- Carries the 32 copper bars of a motor's commutator on the shaft and insulates them from it, at 90 V DC. Datum: the shaft's axis and the bars' rear ends.
- Shaft: a knurled seat of 22.04 mm. A 26 mm shoulder lies 36 mm ahead of the datum, and the rear bearing 4 mm behind it.
- Bars: 34 mm long, evenly spaced. Each has a dovetail inward, 2.4 mm wide at 22.2 mm radius and 1.5 mm at 24.5 mm, where the bar widens to 4 mm.
- Mica: 0.8 mm sheets fill the gaps between bars, down to 24 mm radius.
- Loads: each bar pulls outward with 0.0064 kg × 0.026 m × (202 rad/s)² = 7 N at 1,925 rpm. Two brushes press inward with 5 N each.
- Heat: coil ends are fused into the bars' front ends with a hot electrode. The armature is then varnished and baked.
- Needed: 3,000 a year.

Thirty-two dovetails have to be gripped without play, and a machined hub would need play to slide into them. So phenolic is pressed round the finished ring of bars and mica, and fills every undercut. It is a thermoset and doesn't soften when the coil ends are fused.

- **Grip:** the phenolic between two dovetails is narrowest at their feet, about 2 mm. Over 34 mm of length, a bar's 7 N gives 0.1 MPa there.
- **Ends:** the hub runs 2 mm past the bars at both ends and covers the dovetails, so no bar can creep lengthwise. At the front it meets the shaft's shoulder; at the rear it stays 2 mm clear of the bearing.
- **Insulation:** 11 mm of phenolic lies between dovetails and shaft. Over the surface, the shortest way from a bar to the shaft is about 13 mm, at the front.
- **Bore:** reamed to 22 mm after moulding, as the press fit is only 0.04 mm.

CAD program (FreeCAD, mm):

```python
"""Commutator hub."""

from math import cos, pi, sin, tan

import FreeCAD as App
import Part
from FreeCAD import Vector

BARS = 32
BAR_L = 34
BAR_GAP = 0.8
MICA_R = 24
BAR_ROOT, DOVETAIL_R, DOVETAIL_W = 24.5, 22.2, (1.5, 2.4)
COMM_BORE, COMM_LIP, HUB_R = 22, 2, 24.8


def hub_section():
    """The hub's outline under the bars: a dovetail slot for each bar, a groove for each mica."""
    (neck, foot), lean = DOVETAIL_W, pi / BARS
    half = [
        (DOVETAIL_R, foot / 2),
        (BAR_ROOT, neck / 2),
        (BAR_ROOT, BAR_ROOT * tan(lean) - BAR_GAP / 2 / cos(lean)),
        (MICA_R * cos(lean) + BAR_GAP / 2 * sin(lean), MICA_R * sin(lean) - BAR_GAP / 2 * cos(lean)),
    ]
    pitch = [Vector(x, -y, 0) for x, y in reversed(half)] + [Vector(x, y, 0) for x, y in half]
    points = []
    for i in range(BARS):
        turn = App.Rotation(Vector(0, 0, 1), i * 360 / BARS)
        points += [turn.multVec(p) for p in pitch]
    return Part.Face(Part.makePolygon(points + points[:1]))


core = hub_section().extrude(Vector(0, 0, BAR_L))
bottom_lip = Part.makeCone(HUB_R - 1, HUB_R + 0.4, COMM_LIP, Vector(0, 0, -COMM_LIP))
top_lip = Part.makeCone(HUB_R, HUB_R - 1.5, COMM_LIP, Vector(0, 0, BAR_L))
bore = Part.makeCylinder(COMM_BORE / 2, BAR_L + 4 * COMM_LIP, Vector(0, 0, -2 * COMM_LIP))

hub = core.multiFuse([bottom_lip, top_lip]).removeSplitter().cut(bore)

result = hub
Part.show(result)
```
